An aircraft's folding leg turns on a hexagon shaft, 22 mm across flats and 600 mm long, which slides through a steel hub at each end. The shaft weighs about 0.7 kg and must not creep out of the hubs during landings at 3 g. This part closes a hub's outer end and holds the shaft in. The hub's end face is 70 mm across with a 1 mm chamfer, is cut off straight 28 mm from the axis where the leg joins, lies flush with the shaft's end, and has a hexagon hole about 26 mm across corners. The shaft is bare 7075-T6 aluminium, tapped M8 on its axis. The place is open to rain and road spray. Each aircraft takes eight, so 1,600 a year.

A flat disc held by one M8 screw is enough. With one at each end, the shaft cannot move either way, because the disc is larger than the hexagon hole and stops on the hub's face.

The load is small: 0.7 kg at 3 g is about 21 N. I still use 3 mm sheet, so the disc stays flat under the screw's clamp. The diameter is 66 mm, which covers the 26 mm hole with a wide margin for keeping dirt out and stays 1 mm inside the hub's chamfer, except at the cut side, where it overhangs by 5 mm. The 8.5 mm hole clears the screw.

Stainless 304 needs no coating that the screw head could scratch through. Clamped dry on the aluminium shaft, though, it would make the shaft's end and thread corrode in road spray. The disc's inner face and the underside of the screw's head are therefore bedded in polysulphide sealant at assembly, which keeps the water out of the joint. The screw is tightened while the sealant is wet, so that the disc still seats flat. Discs are laser cut from sheet and tumbled to take off the burr, with no other work.

CAD program (CadQuery, mm):

```python
"""Shaft cap."""

import cadquery as cq

HUB_D = 70


def make_shaft_cap():
    """Bedded in polysulphide sealant at assembly: dry, it would corrode the aluminium shaft."""
    return cq.Workplane("XY").circle((HUB_D - 4) / 2).circle(8.5 / 2).extrude(3)


result = make_shaft_cap()
```
